A cover is needed for the fixed handle of a hand-squeezed duct cutter, to take a 300 N grip from wet or gloved hands; it must come off unharmed when the blade is changed. In mm from the latch hole, with x toward the moving handle and y toward the jaw, the handle is 20 thick with the edges of its side faces rounded to 3.5, its back runs through (5.6, 155.5), (-9.5, 70.5) and (-11, -18), blended by 600 and 19 radii, and its inner side runs through (26, 157.5), (10.6, 63.5) and (8.9, -19.3). Each side face has a notch 0.85 deep from y = 140.3 to 145.2, with a square shoulder at x = 12.7 facing the moving handle. A 3 mm latch wire enters the handle's 3.4 mm hole from each side and turns there, its legs centred 12.9 from the mid-plane and sprung against the cover with 10 N, so that it stays where it is put. The moving handle closes toward the inner side, which must stay clear. Make 20,000 a year.

Glue would hold this cover, but it has to come off again, so it is a U-shaped PVC moulding that pushes on from the back. It is open toward the moving handle and closed at the lower end.

Near the upper end, a barb inside each wall rides up its ramp and snaps 0.75 mm deep into the handle's notch. At the lower end, 3.8 mm holes let the latch wire through to the handle, so the wire pins the cover there. The holes widen to 6 mm outside, to clear the wire's bend.

The side walls are 1.5 mm thick, thin enough to spring over at the barbs. Their gap to the handle is 0.1 mm at the back of the lower end and just behind the barbs; the 0.6° draft opens it to 0.3 mm across the handle's flat side face at the lower end and 0.4 mm at the upper. Beyond the flat, the handle's rounded edge falls away from the straight wall, which leaves about 1.3 mm under the cover's open edge at the lower end and 1 mm at the upper. The back is about 2.9 mm thick, where the hand presses. Outer edges are rounded to 5 mm, and thirteen shallow grooves at 8 mm spacing help a wet hand. The mould needs side pins for the latch holes and a slide from the upper end to free the barbs.

The model, in CadQuery:

```python
"""Fixed grip. The origin is the blade's pivot, in the handle's mid-plane; the brief's datum, the latch hole, is at LATCH."""

import math

import cadquery as cq

HANDLE_BACK = [(-28.7, -55, 28), (-43.8, -140, 600), (-45.3, -228.5, 19)]
FACE_Z = 10
LATCH = (-34.3, -210.5)
LEVER_DRAFT = 0.6
FIXED_BACK = [(10, -53.6), (-32, -53.6), (-46.8, -140, 600), (-48.3, -232, 21), (10, -233.3)]
FIXED_EDGE = [(-90, -57.8), (-12.2, -65.7, 3), (-25, -147, 600), (-26.8, -270), (-90, -270)]
FIXED_ROOM = [(10, -55), HANDLE_BACK[0][:2], *HANDLE_BACK[1:], (10, -232.1)]
GRIP_WALL, GRIP_R, GRIP_INNER_R, GRIP_GAP = 1.5, 5, 3, 0.1
BARB_X, BARB_Y, BARB_L, BARB_DEPTH = -21.5, -70, 4.5, 0.75  # with the latch wire it holds the fixed grip, which comes off for a change of blade
BARB_BAY = [(-30.2, BARB_Y), (BARB_X, BARB_Y), (BARB_X, -45), (-30.2, -45)]  # behind it the mould's slide leaves flat pads that fit the handle
GROOVES, GROOVE_R, GROOVE_DEPTH = range(-96, -200, -8), 1.5, 0.4
GRIP_HOLE = 3.8
GRIP_SINK = 6


def profile(corners):
    """A closed outline from (x, y) or (x, y, radius) corners; the first corner is sharp."""
    outline = cq.Workplane("XY").moveTo(*corners[0])
    for before, corner, after in zip(corners, corners[1:], corners[2:] + corners[:1]):
        if len(corner) == 2:
            outline = outline.lineTo(*corner)
            continue
        p, r = cq.Vector(*corner[:2]), corner[2]
        u = (cq.Vector(*before[:2]) - p).normalized()
        v = (cq.Vector(*after[:2]) - p).normalized()
        half = u.getAngle(v) / 2
        start = p + u * (r / math.tan(half))
        middle = p + (u + v).normalized() * (r / math.sin(half) - r)
        end = p + v * (r / math.tan(half))
        outline = outline.lineTo(start.x, start.y).threePointArc((middle.x, middle.y), (end.x, end.y))
    return outline.close()


def barb():
    """A ramp with a square back, inside the fixed grip's upper end."""
    x, z = BARB_X, FACE_Z - BARB_DEPTH
    return (
        cq.Workplane("XZ", origin=(0, BARB_Y, 0))
        .polyline([(x, z), (x + 1, z), (x + 4, z + 1.6), (x, z + 1.6)])
        .close()
        .extrude(-BARB_L)
    )


def bar(outline, half_width, taper, edge_r, at_x):
    """An outline given width: half_width to each side at at_x, narrowing toward +x by taper, with rounded edges."""
    upper_half = cq.Workplane("XY").box(400, 600, 40, centered=(True, True, False))
    return (
        outline.extrude(half_width, both=True)
        .faces(">Z")
        .edges()
        .fillet(edge_r)
        .rotate((at_x, 0, half_width / 3), (at_x, 1, half_width / 3), taper)
        .intersect(upper_half)
        .mirror("XY", union=True)
    )


def region(corners):
    """All that lies inside an outline, through the whole width."""
    return profile(corners).extrude(40, both=True)


def grip_outside(at_x):
    """The grip before it is hollowed; its back has grooves across it."""
    face = cq.Face.makeFromWires(profile(FIXED_BACK).val())
    centres = []
    for y in GROOVES:
        across = face.intersect(cq.Edge.makeLine(cq.Vector(-60, y, 0), cq.Vector(60, y, 0)))
        crest = min(v.X for v in across.Vertices())
        centres.append((crest - (GROOVE_R - GROOVE_DEPTH), y))
    grooves = cq.Workplane("XY").pushPoints(centres).circle(GROOVE_R).extrude(15, both=True)
    return (
        bar(profile(FIXED_BACK), FACE_Z + GRIP_GAP + GRIP_WALL, -LEVER_DRAFT, GRIP_R, at_x)
        .intersect(region(FIXED_EDGE))
        .cut(grooves)
    )


def grip_room(at_x):
    """The hollow that takes the handle, with the barbs left standing in it."""
    outline = profile(FIXED_ROOM).offset2D(GRIP_GAP, "intersection")
    return (
        bar(outline, FACE_Z + GRIP_GAP, -LEVER_DRAFT, GRIP_INNER_R, at_x)
        .cut(region(BARB_BAY))
        .union(profile(BARB_BAY).extrude(FACE_Z + GRIP_GAP, both=True))
        .cut(barb())
        .cut(barb().mirror("XY"))
    )


def loop_hole():
    """Through the grip's wall, sunk for the bend of the latch wire."""
    z, r, sunk = FACE_Z + GRIP_GAP + GRIP_WALL + 0.15, GRIP_HOLE / 2, GRIP_SINK / 2
    return (
        cq.Workplane("XZ", origin=(*LATCH, 0))
        .polyline([(0, 0), (r, 0), (r, z - sunk + r), (sunk, z), (sunk, 35), (0, 35)])
        .close()
        .revolve(360, (0, 0, 0), (0, 1, 0))
    )


at_x = HANDLE_BACK[-1][0]
result = (
    grip_outside(at_x)
    .cut(grip_room(at_x))
    .cut(loop_hole())
    .cut(loop_hole().mirror("XY"))
)
```
